This part closes the top of a robot's lamp column and carries what sits there. All positions are from the column's axis.

| Neighbour | Interface |
|---|---|
| Column, 190 mm across | six M6 screw ports at radius 85.5, every 60° from 0° |
| Six lamp holders, hung below | M3 thread at radius 84 and a 3 mm locating peg at radius 76, every 60° from 30° |
| Camera seat, on top | 40 mm pilot, 2.5 mm deep; three M4 threads at radius 32, from 30° |
| Camera cable | down the middle |
| Earth wire | one M4 screw, from below |
| Deck hood | its 198 mm hole is lowered past this part |

A person may push sideways on the camera housing with 90 N, 53 mm above. Lamps and their 220 V wiring are close by, so the part must be earthed. 300 a year.

Everything here is a hole in one plane, so a flat laser-cut disc does it: 3.04 mm S235, 194 mm across. That covers the column and leaves 2 mm all round when the hood comes past.

The centre hole is 40.3 mm. It locates the camera seat and passes the cable. The other holes are plain clearance: 6.6 mm for the column, 3.4 and 3.2 mm for the holders' screws and pegs, 4.5 mm for the seat. Only the earth screw's M4 thread is cut in the plate, at radius 62, and 3 mm gives it four turns.

The push makes 4.8 N m, or 100 N on one seat screw. Carried out to the column's ports on a strip 60 mm wide, that is about 58 MPa.

White powder covers the plate except at the earth point and under the column screws, whose toothed washers bite bare steel and bond the column too.

The model, in OpenSCAD:

```openscad
// Top plate.

$fn = 96;

T_FRAME = 3.04;
CLEAR = [[2, 2.4], [3, 3.4], [4, 4.5], [5, 5.5], [6, 6.6], [8, 9]];  // clearance holes, ISO 273
TOP_EARTH_AT = [62, 0];
LAMPS = 6;
PORT_R = 85.5;
LAMP_R = 84;
PEG_R = 76;
PEG_HOLE = 3.2;
TOP_D = 194;
SEAT_PILOT_D = 40;
SEAT_SCREW_R = 32;
CHANNELS = [for (k = [0 : LAMPS - 1]) 30 + 360 / LAMPS * k];
eps = 0.01;

module hole_ring(hole, r, count, start) {
    for (k = [0 : count - 1])
        rotate(start + 360 / count * k)
            translate([r, 0])
                circle(d = hole);
}

// Outline of a tower end plate, with the holes for the column's ports and the lamp sockets.
module end_plate(d, centre_d, screw_r, screw) {
    difference() {
        circle(d = d, $fn = 360);
        circle(d = centre_d, $fn = 180);
        hole_ring(lookup(6, CLEAR), PORT_R, LAMPS, 0);
        hole_ring(lookup(3, CLEAR), LAMP_R, LAMPS, CHANNELS[0]);
        hole_ring(PEG_HOLE, PEG_R, LAMPS, CHANNELS[0]);
        hole_ring(lookup(screw, CLEAR), screw_r, 3, CHANNELS[0]);
    }
}

difference() {
    linear_extrude(T_FRAME)
        end_plate(TOP_D, SEAT_PILOT_D + 0.3, SEAT_SCREW_R, 4);
    translate([TOP_EARTH_AT[0], TOP_EARTH_AT[1], -eps])
        cylinder(d = 4, h = T_FRAME + 2 * eps);
}
```
